- 800 a year are needed, four in each robot hand.
- Job: the travelling nut that turns a lead screw's rotation into the push that bends a finger at its base.
- Datum: where the screw's axis crosses the link's pivot axis.
- Screw: hardened, 3 mm, trapezoidal, 0.65 mm lead. With the finger fully closed it ends level with the datum.
- Link: two arms with 3.2 mm bores, lying 2.5 to 4.6 mm to each side. It leans by up to 20°.
- Two guide pins with 1.57 mm shanks, 1.7 mm long, are held on the pivot axis, one at each side, with their heads 4.65 mm out. They run in parallel slots with 0.08 mm of play.
- Room along the screw: 1.9 mm toward the link's crown, 3.2 mm toward the motor's nose.
- Load: 794 N moving. Held still, 1,270 N with the finger bent fully back and 1,200 N fully closed. Greased.

The nut rubs on a hardened screw and in hardened link bores, so it is phosphor bronze. Its main shape is round about the pivot axis, not the screw: a 7 mm disc, 4.6 mm wide, with a 3.17 mm stub on each side. That makes it a lathe part, which is then faced on four sides and tapped across on the mill.

The stubs carry 794 N over two arms of 2.1 mm: 794 / (2 × 2.1 × 3.17) = 60 MPa, or 95 MPa held at 1,270 N.

Length along the screw is what the thread needs. I go 1.7 mm up and 3.0 mm down, just inside the room. A 6.4 mm disc would be only 2.2 mm thick at the lower end, so the last 0.17 mm of the 3 mm thread would break out through the round on two sides and leave sharp edges. At 7 mm the disc is 3.6 mm thick there, which leaves a wall of 0.3 mm beside the thread. Flats in front and behind bring it back to 6.4 mm across, so it takes no more room in the fork. Held at 1,270 N, about 7.2 turns of 2.7 mm² each see some 65 MPa. Fully closed, only 3.0 mm of thread is still on the screw: about 64 MPa moving and 96 MPa held.

The guide pins' seats are 1.6 mm bores drilled into the stubs' ends on the lathe's axis, each within a 0.04 mm zone, because both pins must run in their slots at once.

The model, in build123d:

```python
"""Knuckle slider. The brief's datum is at (0, 2.3, 0); X runs along the pivot axis, Z along the screw, away from the motor."""

import math
from collections import namedtuple
from build123d import *

AXIS = 2.3  # Y of the screw's axis and of the pivot axis
EASY = 0.03  # play of the stubs in the link's bores
NOSE_D = 7.5
SCREW_D = 3
LEAD = 0.65
SLIDER_HALF = 2.3
SLIDER_R = 3.5  # leaves 0.3 beside the thread at the lower end
SLIDER_FLAT = 3.2  # from the axis to the flats in front and behind
SLIDER_TOP = 1.7
ARMS = (2.5, 4.6)
STUB_D = 3.2
STUB_END = ARMS[1] + 0.05
GUIDE_SEAT = 1.6
GUIDE_SHANK = 1.7
KNUCKLE_SLIDER_END = -3
X, Y, Z = Vector(1, 0, 0), Vector(0, 1, 0), Vector(0, 0, 1)
CUT = Mode.SUBTRACT
KEEP = Mode.INTERSECT
PITCH = {1.6: 0.35, 2: 0.4, 3: 0.5, NOSE_D: 0.35}
Bore = namedtuple("Bore", "kind at way d depth lead", defaults=[None])  # kind: drill, ream, flat (a counterbore), sink (90 degrees), tap, blind (a blind thread)


def outline(corners):
    """A flat face through corners (u, v), or (u, v, radius) where they are rounded."""
    points, bends = [Vector(*c[:2]) for c in corners], []
    for k, (corner, p) in enumerate(zip(corners, points)):
        a, b = (points[k - 1] - p).normalized(), (points[(k + 1) % len(points)] - p).normalized()
        r, half = corner[2] if len(corner) > 2 else 0, math.acos(max(-1, a.dot(b))) / 2
        bends.append([p + a * (r / math.tan(half)), p + (a + b).normalized() * (r / math.sin(half) - r), p + b * (r / math.tan(half))] if r else [p])
    edges = []
    for bend, after in zip(bends, bends[1:] + bends[:1]):
        edges += [Edge.make_three_point_arc(*bend)] if len(bend) > 1 else []
        edges += [Edge.make_line(bend[-1], after[0])] if (bend[-1] - after[0]).length > 1e-6 else []
    return Face(Wire(edges))


def rect(u0, u1, v0, v1, r=0, r_top=None):
    r_top = r if r_top is None else r_top
    return [(u0, v0, r), (u1, v0, r), (u1, v1, r_top), (u0, v1, r_top)]


def slab(axis, start, end, corners, mode=Mode.ADD):
    """Sketches an outline across an axis (x: y, z; y: x, z; z: x, y) and extrudes it from start to end."""
    plane, way = {"x": (Plane.YZ, X), "y": (Plane.XZ, Y), "z": (Plane.XY, Z)}[axis]
    return extrude(Pos(way * start) * (plane * outline(corners)), end - start, dir=way, mode=mode)


def rod(at, way, d, length, mode=Mode.ADD, end_d=None):
    plane = Plane(at, z_dir=way)
    add(Solid.make_cylinder(d / 2, length, plane) if end_d is None else Solid.make_cone(d / 2, end_d / 2, length, plane), mode=mode)


def drill(bores):
    for kind, at, way, d, depth, _ in bores:
        rod(at, way, d, depth, CUT, d - 2 * depth if kind == "sink" else None)
        if kind == "blind":
            rod(at, way, d - PITCH[d], depth + 2 * PITCH[d], CUT)


STUB_R = (STUB_D - EASY) / 2
SLIDER_EDGE = [(STUB_R - 0.1, STUB_END), (STUB_R, STUB_END - 0.1), (STUB_R, SLIDER_HALF, ARMS[0] - SLIDER_HALF), (SLIDER_R, SLIDER_HALF)]  # one half, about the stubs' axis


def slider_bores(end):
    return [Bore("tap", (0, AXIS, SLIDER_TOP), -Z, SCREW_D, SLIDER_TOP - end, LEAD), *[Bore("drill", (s * STUB_END, AXIS, 0), X * -s, GUIDE_SEAT, GUIDE_SHANK + 0.1) for s in (-1, 1)]]


def turned(corners):
    """A round piece from its half section (radius, height)."""
    with BuildPart() as piece:
        revolve(Plane.XZ * outline(corners), Axis.Z)
    return piece.part


end = KNUCKLE_SLIDER_END

with BuildPart() as slider:
    add(Pos(0, AXIS, 0) * Rot(0, 90, 0) * turned([(r, s * x, *rest) for s in (1, -1) for r, x, *rest in [(0, STUB_END), *SLIDER_EDGE][::s]]))
    slab("x", -5, 5, rect(AXIS - SLIDER_FLAT, AXIS + SLIDER_FLAT, end, SLIDER_TOP), KEEP)
    drill(slider_bores(end))

result = slider.part
```
